The hollow arm of a survey drone bends from a steep climb to level near its root. When the rotor lifts, the bend tries to change the arm's cross-section. This piece holds the section's shape at one station there.

Datum: the centre of the section, in a plane square to the arm.

- The skin is 0.8 mm 5052 aluminium. Outside, its six corners lie at 25.9 mm up or down and 13.6 mm to each side, rounded by 8 mm, and at 22 mm to each side on the middle line, rounded by 12 mm.
- The skins pull on the piece along its depth with about 140 N at peak thrust, and push in gusts.
- Three motor leads, 4 mm each and side by side, pass through the middle with their sleeves.
- It is joined to the skin for good, and painted with it.
- 240 a year.

The rib works as a flat web, pulled and pushed between the upper and lower skins. A 1 mm sheet does this. Its outline follows the inside of the skin with 0.1 mm to spare all round, close enough to weld through the skin yet loose enough to drop in. That makes it about 50 mm deep and 41 mm wide.

It is cut from 5052-H32, the skin's own alloy, so the two weld well and take the same paint. A laser cuts the outline and the opening together, and needs no tool.

A 24 mm hole in the middle passes the three leads, which take a little over 12 mm side by side, and leaves room to thread them. At the hole's widest, 17 mm of sheet remains: 140 N on 17 mm² is about 8 MPa.

The part in build123d (millimetres):

```python
"""Inner arm rib."""

import math
from itertools import accumulate
from build123d import *

ARM_WALL = 0.8
ARM_DEPTH = 48
ARM_HALF = 22
ROOT_X, ROOT_Z, CLIMB, CRANK_L = 206, 17.5, 51, 40
RIB_ROWS, RIB_T, RIB_HOLE = (2, 4), 1, 24  # two ribs keep the crank from flattening: first modes 86 and 97 Hz, over the 75 Hz of hover
ARM_ROWS = [(230, 81, 258, 40, 22, 0), (247, 94, 268, 45, 22, 0), (270, 98, 283, 48, 22, 0), (305, 97, 307, 49, 22, 0),
            (360, 94, 360, 46, 22, 0), (420, 90, 420, 43, 22, 0), (468, 87, 468, 41, 25, 0), (498, 85, 498, 43, 35, 13)]
ROOT = Pos(ROOT_X, 0, ROOT_Z) * Rot(0, 90 - CLIMB, 0)  # z runs up the crank
CUT = Mode.SUBTRACT


def spot(place, x, y, z=0):
    return tuple((place * Pos(x, y, z)).position)


def outline(corners, inset=0):
    """A face through corners (x, y) or (x, y, radius), drawn smaller by inset all round."""
    points = [Vector(c[0], c[1]) for c in corners]
    hand = math.copysign(1, sum(a.cross(b).Z for a, b in zip(points, points[1:] + points[:1])))
    runs = []
    for k, corner in enumerate(corners):
        a, b = (points[k] - points[k - 1]).normalized(), (points[(k + 1) % len(points)] - points[k]).normalized()
        turn = math.atan2(a.cross(b).Z, a.dot(b))
        p = points[k] + Vector(-a.Y - b.Y, a.X + b.X) * (hand * inset / (1 + a.dot(b)))
        if len(corner) == 2:
            runs.append([p])
            continue
        r = max(corner[2] - inset * math.copysign(1, turn * hand), 1)
        leg = r * math.tan(abs(turn) / 2)
        runs.append([p - a * leg, p + (b - a).normalized() * (math.hypot(r, leg) - r), p + b * leg])
    edges = []
    for run, following in zip(runs, runs[1:] + runs[:1]):
        edges += [Edge.make_three_point_arc(*run)] if len(run) == 3 else []
        edges.append(Edge.make_line(run[-1], following[0]))
    return Face(Wire(edges))


def eased(rows, count):
    """Rows at even steps, on curves that pass through the given ones without overshoot."""
    steps = [math.dist(a, b) for a, b in zip(rows, rows[1:])]
    starts = [0, *accumulate(steps)]
    rates = [[(v - u) / h for u, v in zip(a, b)] for a, b, h in zip(rows, rows[1:], steps)]
    slopes = [rates[0], *([2 * p * q / (p + q) if p * q > 0 else 0 for p, q in zip(a, b)] for a, b in zip(rates, rates[1:])), rates[-1]]
    out = []
    for i in range(count):
        s = starts[-1] * i / (count - 1)
        k = max(j for j in range(len(steps)) if starts[j] <= s)
        t, h = (s - starts[k]) / steps[k], steps[k]
        out.append([(1 + 2 * t) * (1 - t) ** 2 * a + t * (1 - t) ** 2 * h * p + t * t * (3 - 2 * t) * b + t * t * (t - 1) * h * q
                    for a, b, p, q in zip(rows[k], rows[k + 1], slopes[k], slopes[k + 1])])
    return out


def arm_section(depth=ARM_DEPTH, half=ARM_HALF, inset=0, flare=0, corner=8):
    """Six sides with soft edges and a crease along each flank."""
    flat = 0.62 * half
    return outline([(depth / 2 + flare, -flat, corner), (depth / 2 + flare, flat, corner), (0, half, 12), (-depth / 2, flat, corner), (-depth / 2, -flat, corner), (0, -half, 12)], inset)


def arm_rows():
    """The arm beyond the straight length that takes the spigot."""
    return eased([(*spot(ROOT, -ARM_DEPTH / 2, 0, CRANK_L)[::2], *spot(ROOT, ARM_DEPTH / 2, 0, CRANK_L)[::2], ARM_HALF, 0)] + ARM_ROWS, 22)


def arm_station(x1, z1, x0, z0, half, flare, inset=0):
    """Plane and section at one row."""
    down = Vector(x0 - x1, 0, z0 - z1)
    return Plane(((x0 + x1) / 2, 0, (z0 + z1) / 2), down, down.cross(Vector(0, 1, 0))), arm_section(down.length, half, inset, flare)


row = RIB_ROWS[0]

with BuildPart() as rib:
    with BuildSketch():
        add(arm_station(*arm_rows()[row], ARM_WALL + 0.1)[1])
        Circle(RIB_HOLE / 2, mode=CUT)
    extrude(amount=RIB_T)

result = rib.part
```
